This pinion drives the output gear of a thin servo and takes the highest tooth load in it: 203 N along the line of action at stall, for moments.

Heights are in mm from the underside of the wheel that turns it.

- That wheel is 1.35 thick. Its bore has a 2.1 core and eight keyways, 0.61 wide, reaching 2.5 diameter.
- Output gear: 21 teeth, module 0.3, pressure angle 25 degrees, no profile shift, axis 4.5 away, face from 1.50 to 3.85. It turns 2.625 times slower than the pinion.
- Both parts run as one on a fixed, hardened 1.005 pin, between the end of another gear's pinion at -0.03 and a washer of 1.6 diameter at 3.90.
- Above the wheel the room is 3.6 in diameter.
- Grease, -20 to 65 °C; 5,000 a year.

The ratio of 2.625 with 21 teeth calls for 8. Unshifted, the axes would stand 4.35 mm apart; a shift of +0.54 brings the mesh to 4.5 and keeps the teeth from being undercut.

Over a face of 2.35 mm the load is 86 N/mm, and the flanks see about 2,700 MPa at stall. That is beyond usual limits even for hard steel, so it can only be a load for moments. The choice is 16MnCr5, with a thin hard case and a core that stays tough. The rim between bore and tooth root is 0.48 mm.

A hob needs to run out at both ends, so the teeth are cut along the full 3.87 mm. The lowest 1.35 mm is turned down to 2.515 mm, and this toothed stub is pressed into the keyways up to the shoulder. A chamfer leads it in.

The bore is 1.015 mm, which gives 0.01 on the pin. The press closes it a little, so it is lapped to size afterwards.

The part in build123d (millimetres):

```python
"""Final pinion."""

import math
from build123d import *

MODULE = 0.3
PRESSURE_ANGLE = 25
FINAL_SHIFT = 0.54
BACKLASH = 0.008  # off each gear's teeth; with the play on the pins, the output rocks by 0.9 degrees
FINAL_TEETH = 8
FINAL_D = 3.22
WHEEL_FACE, FINAL_WHEEL_FACE, OUTPUT_FACE = 0.5, 1.35, 2.35
WHEEL_GAP, END_PLAY = 0.15, 0.03  # the play is at each of a pin's three running faces
WASHER_THICK = 0.1
GEAR_1_Z = -1.25
GEAR_2_Z, GEAR_3_Z, GEAR_4_Z = (GEAR_1_Z + k * (WHEEL_FACE + WHEEL_GAP) for k in (1, 2, 3))
OUTPUT_Z = GEAR_4_Z + FINAL_WHEEL_FACE + WHEEL_GAP
FINAL_CEILING = OUTPUT_Z + OUTPUT_FACE + WHEEL_GAP
FINAL_PINION = FINAL_CEILING - WASHER_THICK - GEAR_4_Z - END_PLAY
FINAL_WHEEL_BORE = 2.5
STUB_PRESS = 0.015
SMALL_CHAMFER = 0.1
PINION_BORE = 1.015  # broached; the press into the wheel closes it, so it is sized last: lapped to its gauge at the bench, hardened and in its wheel
UP = (Align.CENTER, Align.CENTER, Align.MIN)


def level(z):
    return Plane.XY.offset(z)


def tooth_gaps(teeth, shift, tip_d, backlash=BACKLASH):
    """All the gaps of a spur gear as its hob generates them, the first one on +X."""
    pitch_r, slope, nose = MODULE * teeth / 2, math.radians(PRESSURE_ANGLE), 0.25 * MODULE
    root_r, rim_r = pitch_r + (shift - 1.25) * MODULE, tip_d / 2 + 0.03
    land = math.pi * MODULE / 4 + backlash / 2 - 1.25 * MODULE * math.tan(slope) - nose * math.tan(math.pi / 4 - slope / 2)
    turns = [(math.pi / 2 - slope) * k / 12 for k in range(13)]
    rack = [(land + nose * math.sin(t), root_r + nose * (1 - math.cos(t))) for t in turns]
    rack += [(rack[-1][0] + k / 200 * math.tan(slope), rack[-1][1] + k / 200) for k in range(1, 160)]
    flank = []
    for share in (0, 0.04, 0.14, 0.28, 0.42, 0.56, 0.7, 0.85, 1):
        r = root_r + share * (rim_r - root_r)
        half = max(abs(math.acos(h / r) - math.sqrt(r * r - h * h) / pitch_r) + u / pitch_r for u, h in rack if h <= r)
        flank.append((r * math.cos(half), r * math.sin(half)))
    other = [(x, -y) for x, y in flank]
    with BuildSketch(mode=Mode.PRIVATE) as gap:
        with BuildLine():
            Spline(*flank)
            Spline(*other)
            ThreePointArc(flank[0], (root_r, 0), other[0])
            ThreePointArc(flank[-1], (rim_r, 0), other[-1])
        make_face()
    with BuildSketch(mode=Mode.PRIVATE) as gaps:
        with PolarLocations(0, teeth):
            add(gap.sketch)
    return gaps.sketch


teeth = FINAL_TEETH
shift = FINAL_SHIFT
tip_d = FINAL_D
length = FINAL_PINION
wheel_bore = FINAL_WHEEL_BORE
wheel_face = FINAL_WHEEL_FACE

with BuildPart() as gear:
    Cylinder((wheel_bore + STUB_PRESS) / 2, wheel_face, align=UP)
    chamfer(gear.edges().group_by(Axis.Z)[0], SMALL_CHAMFER)
    with BuildSketch(level(wheel_face)):
        Circle(tip_d / 2)
    extrude(amount=length - wheel_face)
    Cylinder(PINION_BORE / 2, length, align=UP, mode=Mode.SUBTRACT)
    extrude(tooth_gaps(teeth, shift, tip_d), length, mode=Mode.SUBTRACT)

result = gear.part
```
